- Closes the right side of a crawler's sealed hull and carries that side's track.
- Datum: outer face, midway between the axles at axle height; x to the tail, y up, depths inward.
- Joined for good, and watertight, to a folded 4 mm aluminium shell (nose, floor, tail): x ±137, y -24.75 to 51.25, corner radii 20 below and 11 above. The shell's top is open between x ±114.
- Drive housing: 28 mm spigot with O-ring at x 100, y 0. Four M4 countersunk screws from outside at x 65 and 113, y ±15, each with an O-ring on its shank.
- Front axle: 11 mm journal, 6.5 long, at x -100, y -1.5.
- Two spacers: 10 mm spigots, 3 long, at x ±27, y 0, each over an O-ring 1.2 mm high when squeezed; M5 screws from inside.
- Deck on top: M3 screws at x -100, 0 and 100, 5 mm deep from the datum face. Its foam seal bears on a strip 8 to 14 mm deep.
- Up to 400 N per wheel. Hosed down, IP67.
- 400 a year.

The seal strip reaches 14 mm in, but the wall needs that width only at its top. So I start from 15 mm plate of weldable 5052, laser-cut to the shell's outline, and mill the inside down to 10 mm. That leaves a ledge 6 mm high and 5 mm deep, which fits between the shell's lips with 0.1 mm at each end.

The axle's seat is blind: 7 mm deep, with 3 mm of wall behind it, so it needs no seal. The spacers' seats are 4.2 mm deep, for 3 mm of spigot and the 1.2 mm O-ring. Each motor screw has a 5.6 mm counterbore under its countersink for its O-ring.

The seats for housing, axle and spacers are bored in one set-up after welding, because welding would pull them out of line. The deck's threads run 9 mm down from the top edge. The outer edges have a 2 mm radius.

CAD program (build123d, mm):

```python
"""Right hull side: the left one, mirrored, so in the result y points down; z points outward."""

import math
from build123d import *

LEFT, RIGHT = SIDES = (-1, 1)
LEAD = 0.5  # lead-in chamfer of bores, spigots and shaft ends
PITCH = {3: 0.5, 4: 0.7, 5: 0.8, 6: 1}  # ISO 261
CLEAR = {3: 3.4, 4: 4.5, 5: 5.5, 6: 6.6}  # ISO 273
SUNK = {3: 6.72, 4: 8.96, 5: 11.2}  # heads of ISO 10642
BELT_PITCH = 8
BELT_TEETH = 78
WHEEL_TEETH = 28
BELT_CORD = 0.7
TOOTH_H = 3.4
PITCH_R = WHEEL_TEETH * BELT_PITCH / (2 * math.pi)
AXLE_X = (BELT_TEETH - WHEEL_TEETH) * BELT_PITCH / 4
AXLE_Z = PITCH_R + BELT_CORD + TOOTH_H
SPACER_X = 27
SPACER_SPIGOT_D = 10
SPACER_SPIGOT = 3
HULL_L, HULL_Y, HULL_BOTTOM, HULL_TOP, HULL_R = 274, 92, 15, 91, 11
CHIN_R = 20  # keeps nose and tail inside the belts, so that the belts meet a step first
SIDE_T = 10
SIDE_EDGE_R = 2
HATCH_X = 114
LEDGE_W, LEDGE_H, LEDGE_PLAY = 5, 6, 0.1  # widens each side's top for the deck's gasket
DECK_SCREW_XS, DECK_SCREW_Y, DECK_TAP = (-100, 0, 100), 87, 9
HOUSING_SPIGOT_D = 28
WORM_HOLES = [(x, y) for x in (-35, 13) for y in (-15, 15)]
THROW = 1.5
JOURNAL_D = 11
JOURNAL_SEAT = 7
FACE_GAP, SCREW_SEAT_D, SCREW_SEAT = 1.2, 5.6, 4.2


def half_section(*corners):
    """The sketch to revolve about z: corners (diameter, z), or (diameter, z, chamfer)."""
    points, spots = [], [Vector(c[0] / 2, c[1]) for c in corners]
    for k, (corner, spot) in enumerate(zip(corners, spots)):
        neighbours = (spots[k - 1], spots[(k + 1) % len(spots)])
        points += [spot + (other - spot).normalized() * corner[2] for other in neighbours] if len(corner) > 2 else [spot]
    return Plane.XZ * Face(Wire.make_polygon(points))


def outline(*corners):
    """A flat outline: corners (x, y), or (x, y, radius)."""
    face = Face(Wire.make_polygon([c[:2] for c in corners]))
    for x, y, radius in (c for c in corners if len(c) > 2):
        face = face.fillet_2d(radius, [face.vertices().sort_by_distance((x, y, 0))[0]])
    return face if face.normal_at().Z > 0 else -face


def tapped(d, depth, spare=3):
    """A blind thread down -z, and its core hole some spare pitches deeper."""
    core, deep = d - PITCH[d], depth + spare * PITCH[d]
    return Solid.revolve(half_section((0, 0), (d, 0), (d, -depth), (core, -depth), (core, -deep), (0, -deep - 0.3 * core)), 360, Axis.Z)


def sunk(d, depth):
    """A countersunk clearance hole down -z."""
    return Solid.revolve(half_section((0, 0), (SUNK[d], 0), (CLEAR[d], (CLEAR[d] - SUNK[d]) / 2), (CLEAR[d], -depth), (0, -depth)), 360, Axis.Z)


def bore(d, depth, through=False):
    """A flat-bottomed seat down -z with its lead-in, at both ends if it runs through."""
    floor = [(d, LEAD - depth), (d + 2 * LEAD, -depth)] if through else [(d, -depth)]
    return Solid.revolve(half_section((0, 0), (d + 2 * LEAD, 0), (d, -LEAD), *floor, (0, -depth)), 360, Axis.Z)


def facing(x, y, z, way):
    """A place whose z axis points that way."""
    return Pos(x, y, z) * {"+x": Rot(0, 90, 0), "-x": Rot(0, -90, 0), "+y": Rot(-90, 0, 0), "-y": Rot(90, 0, 0), "+z": Rot(0, 0, 0), "-z": Rot(180, 0, 0)}[way]


def hull_profile(inset=0):
    x, low, high = HULL_L / 2 - inset, HULL_BOTTOM + inset, HULL_TOP - inset
    return outline((-x, low, CHIN_R - inset), (x, low, CHIN_R - inset), (x, high, HULL_R - inset), (-x, high, HULL_R - inset))


SIDE_TOP = HULL_TOP - AXLE_Z


def ledge_outline():
    """Between the shell's two lips, and flush with them."""
    half = HATCH_X - LEDGE_PLAY
    return outline((-half, SIDE_TOP - LEDGE_H), (half, SIDE_TOP - LEDGE_H), (half, SIDE_TOP), (-half, SIDE_TOP))


def make_hull_side_left():
    """Origin on the outer face, midway between the axles; y is up."""
    with BuildPart() as side:
        extrude(Pos(0, -AXLE_Z) * hull_profile(), -SIDE_T)
        fillet(side.edges().group_by(Axis.Z)[-1], SIDE_EDGE_R)
        extrude(Pos(0, 0, -SIDE_T) * ledge_outline(), -LEDGE_W)
        with Locations((AXLE_X, 0)):
            add(bore(HOUSING_SPIGOT_D, SIDE_T, through=True), mode=Mode.SUBTRACT)
        with Locations((-AXLE_X, -THROW)):
            add(bore(JOURNAL_D, JOURNAL_SEAT), mode=Mode.SUBTRACT)
        with Locations(*[(AXLE_X + x, y) for x, y in WORM_HOLES]):
            add(sunk(4, SIDE_T), mode=Mode.SUBTRACT)
            Hole(SCREW_SEAT_D / 2, SCREW_SEAT)  # for the O-ring on the screw's plain shank
        with Locations(*[(s * SPACER_X, 0) for s in SIDES]):
            add(bore(SPACER_SPIGOT_D, SPACER_SPIGOT + FACE_GAP), mode=Mode.SUBTRACT)
            Hole(CLEAR[5] / 2)
        with Locations(*[facing(x, SIDE_TOP, DECK_SCREW_Y - HULL_Y, "+y") for x in DECK_SCREW_XS]):
            add(tapped(3, DECK_TAP), mode=Mode.SUBTRACT)
    return side.part


result = mirror(make_hull_side_left(), Plane.XZ)
```
